The upper half of a telescopic thigh lever is needed. A piston slides inside it, and the lever must not twist. Measure down from its top end, which meets a hinge fitting.

- The fitting's plug, 14.36 × 17.36 mm with 2.2 mm corners, is bonded in over the first 20 mm. The longer side lies fore and aft.
- The piston is 14.3 × 17.3 mm and 16 mm long; its top travels from 22 to 172 mm.
- A guide, 14.4 × 17.4 mm, enters the lower end by 12 mm. Its flange lies at 202 mm.
- A collar, 23 × 26 mm outside and bored to suit, goes over the lower end. Two screws with dogs 2 mm across and 1 mm long hold it from the sides, at 198.5 mm. The dogs must not reach the guide.
- Fore-and-aft bending: 12.7 N m just below the plug.
- Rain and sweat.
- 6,000 a year.

One constant section with a smooth bore is an extrusion. 6063-T6 is sawn to 202 mm, drilled and anodised.

The bore is 14.6 × 17.6 mm. That leaves the piston 0.3 mm to slide, the guide 0.2 mm, and the plug 0.12 mm all round for adhesive. Its flat sides stop the piston from turning.

The dogs set the wall: they are 1 mm long, so 1.2 mm keeps their tips 0.2 mm short of the bore, clear of the guide. The outside becomes 17 × 20 mm with 3.5 mm corners. With the 20 mm side fore and aft, 12.7 N m gives 12,700 × 10 / 4,100 = 31 MPa, which is low for this alloy.

The only other features are two 2.1 mm holes in the sides, 3.5 mm above the lower end, where the bending is small.

The part in build123d (millimetres):

```python
"""Outer tube. The origin is on the hip axis, 53 mm above the tube's top end; z points up, and y fore and aft."""

from build123d import *

COLLAR_DROP = 259
TUBE, TUBE_WALL, TUBE_TOP = (17, 20, 3.5), 1.2, 53
COLLAR_LIP = 1.6
COLLAR_SCREW_UP = 7.5
SET_SCREW, DOG, DOG_HOLE = (3, 4), (2, 1), 2.1  # ISO 4028
LINER_FLANGE = 1.2
WIPER_T = 1
WIPER_PLAY = 0.2
TUBE_END = COLLAR_DROP - COLLAR_LIP - WIPER_T - WIPER_PLAY - LINER_FLANGE
HIGH = (Align.CENTER, Align.CENTER, Align.MAX)


def rounded(size, grow=0.0):
    """A rounded rectangle (width, depth, corner), grown all round."""
    with BuildSketch() as sketch:
        RectangleRounded(size[0] + 2 * grow, size[1] + 2 * grow, size[2] + grow)
    return sketch.face()


TUBE_BORE = (TUBE[0] - 2 * TUBE_WALL, TUBE[1] - 2 * TUBE_WALL, TUBE[2] - TUBE_WALL)
COLLAR_SCREWS = [Plane((way * (TUBE[0] / 2 + SET_SCREW[1] - DOG[1]), 0, COLLAR_SCREW_UP - COLLAR_DROP), x_dir=(0, 1, 0), z_dir=(way, 0, 0)) for way in (-1, 1)]

with BuildPart() as tube:
    extrude(Pos(0, 0, -TUBE_END) * rounded(TUBE), TUBE_END - TUBE_TOP)
    extrude(Pos(0, 0, -TUBE_END) * rounded(TUBE_BORE), TUBE_END - TUBE_TOP, mode=Mode.SUBTRACT)
    with Locations(*COLLAR_SCREWS):
        Cylinder(DOG_HOLE / 2, TUBE[0] / 2, align=HIGH, mode=Mode.SUBTRACT)

result = tube.part
```
